- A finger presses this piece inboard to free a server rail from its rack post.
- Datum: centre of the post's middle hole; outboard is positive.
- Guide: a pocket 6.4 mm wide and 3.2 mm deep, open outboard, with its floor at -5.6 mm. A 4.4 mm wide window in its back runs from -2.9 to 4.3 mm.
- Cover: a steel flange, 1.21 or 1.52 mm thick, closes the pocket's front, apart from a notch 7 mm wide that starts at 2.2 mm.
- Keepers: two 0.7 mm thick lips overhang the pocket's front edges by 0.9 mm, from -4.7 to -1.7 mm.
- It carries a 1.52 mm thick steel hook, whose heel must bear on the pocket's back with bare steel.
- Spring: 2.8 mm diameter, 6.4 mm long at rest, between the pocket's floor and the hook's underside.
- Stroke 2.3 mm, stopped at both ends; finger force up to 11 N.
- 800,000 a year, indoors.

Acetal slides well in a metal pocket without grease. Moulding it over the hook's heel joins the two without a fastener, and the heel's back face stays bare so that pull doesn't pass through the plastic.

The body is 6 mm wide, which leaves 0.2 mm a side. The head sits in the flange's notch and stands out to 8.8 mm, with rounded corners for the finger.

Two legs straddle the spring in a 3.2 mm gap. They are 0.7 mm thinner at the front than the body, so they pass behind the keepers. They end 2.3 mm above the pocket's floor and stop the stroke there. At rest, a 4 mm wide hub meets the outboard end of the window.

The hook lies in the mould's parting plane, and one slide forms the spring's seat.

CAD program (FreeCAD, mm):

```python
"""Release button."""

import math

import FreeCAD as App
import Part
from FreeCAD import Vector

POST_T = 3  # room behind a barb for a post of up to 2.7
BRACKET_T = 1.52
GAP, FIT = 0.2, 0.1  # play a side; FIT is the heel's play to the pocket's back
BLOCK_T = 4.8
PEG_L = 15
SHOULDER_L = 7
POCKET_DEPTH, POCKET_FLOOR = 3.2, -5.6
KEEPER_T = 0.7
STROKE = 2.3
BUTTON_X, BUTTON_W, BUTTON_T, BUTTON_TOP, HEAD_LOW = 0.15, 6, 2.8, 8.8, 5
HUB_W, HUB_LOW, HUB_TOP, HUB_END = 4, -0.4, 4.3, 6.3
HOOK_T, HOOK_LOW, HOOK_TOP, SHANK_TOP = 1.52, 0.8, 3.3, 3.7
HEEL_X, HEEL_L, HEEL_TOP = POCKET_DEPTH - FIT, 2.3, 6.8  # the heel's bare face pulls on the block
SQUARE_BARB, SQUARE_FOOT, SQUARE_RAMP = 6.3, 4, 3  # top, foot of the ramp, its length
ROUND_BARB, ROUND_FOOT, ROUND_RAMP = 4.7, 2.8, 2.3  # it passes a square hole without a click
BARB_LAND = 0.7
COIL_X = 1.6
COIL_D = 2.8
COIL_L, COIL_SEAT = HOOK_LOW - POCKET_FLOOR, COIL_D + 2 * GAP


def rounded(corners):
    """Outline through corners (x, y) or (x, y, radius)."""
    points = [Vector(c[0], c[1], 0) for c in corners]
    bends = []  # start, middle and end of each corner
    for i, corner in enumerate(corners):
        point = points[i]
        if len(corner) == 2:
            bends.append((point, point, point))
            continue
        r = corner[2]
        back = (points[i - 1] - point).normalize()
        ahead = (points[(i + 1) % len(points)] - point).normalize()
        half = back.getAngle(ahead) / 2
        start = point + back * (r / math.tan(half))
        middle = point + (back + ahead).normalize() * (r / math.sin(half) - r)
        end = point + ahead * (r / math.tan(half))
        bends.append((start, middle, end))
    edges = []
    for i, (start, middle, end) in enumerate(bends):
        edges.append(Part.LineSegment(bends[i - 1][2], start).toShape())
        if len(corners[i]) == 3:
            edges.append(Part.Arc(start, middle, end).toShape())
    return Part.Wire(edges)


INNER, OUTER, TIP = BLOCK_T + POST_T, BLOCK_T + SHOULDER_L + POST_T, BLOCK_T + PEG_L
INNER_END, OUTER_END = INNER + BARB_LAND + SQUARE_RAMP, OUTER + BARB_LAND + ROUND_RAMP
HOOK_OUTLINE = [(HEEL_X - HEEL_L, HOOK_LOW), (TIP, HOOK_LOW, 0.6), (TIP, ROUND_FOOT, 0.6), (OUTER_END, ROUND_FOOT, 0.6),
                (OUTER + BARB_LAND, ROUND_BARB, 0.6), (OUTER, ROUND_BARB, 0.3), (OUTER, HOOK_TOP, 0.5),
                (INNER_END, HOOK_TOP, 0.5), (INNER_END, SQUARE_FOOT, 0.3),
                (INNER + BARB_LAND, SQUARE_BARB, 0.6), (INNER, SQUARE_BARB, 0.3), (INNER, SHANK_TOP, 0.5),
                (HEEL_X, SHANK_TOP, 0.6), (HEEL_X, HEEL_TOP, 0.6), (HEEL_X - HEEL_L, HEEL_TOP, 0.6)]


def make_latch_hook():
    hook = Part.Face(rounded(HOOK_OUTLINE)).extrude(Vector(0, 0, HOOK_T))
    hook.translate(Vector(0, 0, -HOOK_T / 2))
    hook.rotate(Vector(0, 0, 0), Vector(1, 0, 0), 90)
    return hook


def runs_along_x(edge):
    return edge.BoundBox.XLength > 0.01


on_hook = True

head = Part.makeBox(
    BRACKET_T + BUTTON_T, BUTTON_W, BUTTON_TOP - HEAD_LOW,
    Vector(BUTTON_X - BRACKET_T, -BUTTON_W / 2, HEAD_LOW),
)
head = head.makeFillet(
    2.2, [e for e in head.Edges if runs_along_x(e) and e.CenterOfMass.z > BUTTON_TOP - 0.01]
)
# front and back outlines, open at the bottom
head = head.makeFillet(
    1.3, [e for e in head.Edges if not runs_along_x(e) and e.CenterOfMass.z > HEAD_LOW + 0.01]
)
stem = Part.makeBox(
    BUTTON_T, BUTTON_W, HEAD_LOW - HOOK_LOW, Vector(BUTTON_X, -BUTTON_W / 2, HOOK_LOW)
)
# a leg on each side of the spring, behind the keepers
legs = Part.makeBox(
    BUTTON_T - KEEPER_T, BUTTON_W, COIL_L - STROKE,
    Vector(BUTTON_X + KEEPER_T, -BUTTON_W / 2, POCKET_FLOOR + STROKE),
)
hub = Part.makeBox(
    HUB_END - BUTTON_X - BUTTON_T, HUB_W, HUB_TOP - HUB_LOW,
    Vector(BUTTON_X + BUTTON_T, -HUB_W / 2, HUB_LOW),
)
hub = hub.makeFillet(1, [e for e in hub.Edges if runs_along_x(e)])
# room for the spring under the hub's root
spring_room = Part.makeBox(
    POCKET_DEPTH, COIL_SEAT, COIL_L,
    Vector(COIL_X - POCKET_DEPTH / 2, -COIL_SEAT / 2, POCKET_FLOOR),
)

button = head.multiFuse([stem, legs, hub]).removeSplitter().cut(spring_room)
if on_hook:  # moulded over the hook's heel
    button = button.cut(make_latch_hook())

result = button.removeSplitter()
Part.show(result)
```
